Copper windings at up to 125 V have to be wound on this part, varnished and baked, and held clear of a laminated steel core. From the core's centre, the tongue is 44.4 mm wide in y and 55 mm thick in x, and the windows beside it are 22.2 mm wide and 66.6 mm high; the finished coil is 17.7 mm thick all round, plus 4 mm in front over a temperature sensor that lies 6.8 mm out from the coil's inside. Five conductors, up to 5 mm wide in their sleeves, leave upward at the rear at 10 mm pitch, and the sensor's two leads leave upward in front; the coil may reach 130 °C, and 3,000 are used a year.

The material has to insulate at 130 °C, resist flame and stay stiff under winding tension, so I choose flame-retardant glass-filled nylon, injection moulded. Walls are 2 mm, less up to about 0.5 mm where draft thins them.

The bore has 0.35 mm of play over tongue and stack at its waist and about 0.9 mm at the mouths. That is the draft for two slides that meet in the middle, and it also leads the sheets in. The height is 66.2 mm, 0.4 mm less than the window.

The cheeks measure 106 × 88 mm. Across the windows they stop 0.4 mm from the outer legs; lengthwise they cover the coil even where it bulges over the sensor. Between them 62.2 mm is left for winding, opening by half a degree toward both ends so that the mould's halves part. The former's corners have a 2.5 mm radius, so the wire isn't kinked.

The upper cheek has five slots at the rear and one in front, 5.1 mm wide at the inner end and widening with their draft to at most 5.9 mm at the edge, so the 5 mm conductors pass. All run out to the edge, so a lead is laid in sideways.

CAD program (CadQuery, mm):

```python
"""Bobbin."""

from math import radians, tan
import cadquery as cq

DRAFT = 1
LEG = 22.2
STACK = 55
BORE_PLAY, BOBBIN_WALL, BOBBIN_DRAFT, FORMER_R = 0.35, 2, 0.5, 2.5
BOBBIN_H, CHEEK_L, CHEEK_W, CHEEK_R = 66.2, 106, 88, 6
LEAD_PITCH, LEAD_SLOT, LEADS = 10, 6, 5
FORMER_L, FORMER_W = (size + BORE_PLAY + 2 * BOBBIN_WALL for size in (STACK, 2 * LEG))
COIL_H = BOBBIN_H - 2 * BOBBIN_WALL
COMMON_BUILD = 6.8


def crowned(length, width, corner):
    """A rectangle whose long sides fall away from x = 0 by the bobbin's draft."""
    x, y = length / 2, width / 2 - length / 2 * tan(radians(BOBBIN_DRAFT))
    points = [(x, -y), (x, y), (0, width / 2), (-x, y), (-x, -y), (0, -width / 2), (x, -y)]
    return cq.Sketch().polygon(points).vertices("<X or >X").fillet(corner)


def bobbin_bore():
    """EI bobbin: 0.35 over tongue and stack at the waist, 0.93 at the mouths."""
    mouth = cq.Sketch().rect(STACK + BORE_PLAY, 2 * LEG + BORE_PLAY).vertices().fillet(BOBBIN_WALL / 4)
    return (
        cq.Workplane("XY")
        .placeSketch(mouth)
        .extrude(BOBBIN_H / 2, taper=-BOBBIN_DRAFT)
        .mirror("XY", union=True)
    )


def at_former(edge):
    """Whether an edge lies where the former meets a cheek."""
    c = edge.Center()
    return abs(c.x) < FORMER_L / 2 + 1 and abs(c.y) < FORMER_W / 2 + 1 and abs(c.z) > COIL_H / 2 - 1


bottom = cq.Workplane("XY", origin=(0, 0, -BOBBIN_H / 2))
cheeks = bottom.placeSketch(crowned(CHEEK_L, CHEEK_W, CHEEK_R)).extrude(BOBBIN_H)
former = bottom.placeSketch(crowned(FORMER_L, FORMER_W, FORMER_R)).extrude(BOBBIN_H)

# the winding room opens toward both ends
x, z = CHEEK_L, COIL_H / 2 + CHEEK_L * tan(radians(BOBBIN_DRAFT))
room = (
    cq.Workplane("XZ", origin=(0, CHEEK_W, 0))
    .polyline([(x, -z), (x, z), (0, COIL_H / 2), (-x, z), (-x, -z), (0, -COIL_H / 2)])
    .close()
    .extrude(2 * CHEEK_W)
)

bobbin = (
    cheeks.cut(room)
    .union(former)
    .edges()
    .filter(at_former)
    .fillet(BOBBIN_WALL / 3)
    .cut(bobbin_bore())
)

# slots for the windings' ends at the rear and the thermostat's leads in front
slot_l = CHEEK_L / 4
inner = LEAD_SLOT / 2 - slot_l * tan(radians(DRAFT))
slot = (
    cq.Workplane("XY", origin=(0, 0, BOBBIN_H / 2))
    .polyline([(0, -inner), (slot_l, -LEAD_SLOT / 2), (slot_l, LEAD_SLOT / 2), (0, inner)])
    .close()
    .extrude(-BOBBIN_WALL)
)
rear_slot = slot.mirror("YZ")
for k in range(LEADS):
    bobbin = bobbin.cut(rear_slot.translate((-FORMER_L / 2 - 1, (k - LEADS // 2) * LEAD_PITCH, 0)))
bobbin = bobbin.cut(slot.translate((FORMER_L / 2 + COMMON_BUILD, 0, 0)))

result = bobbin
```
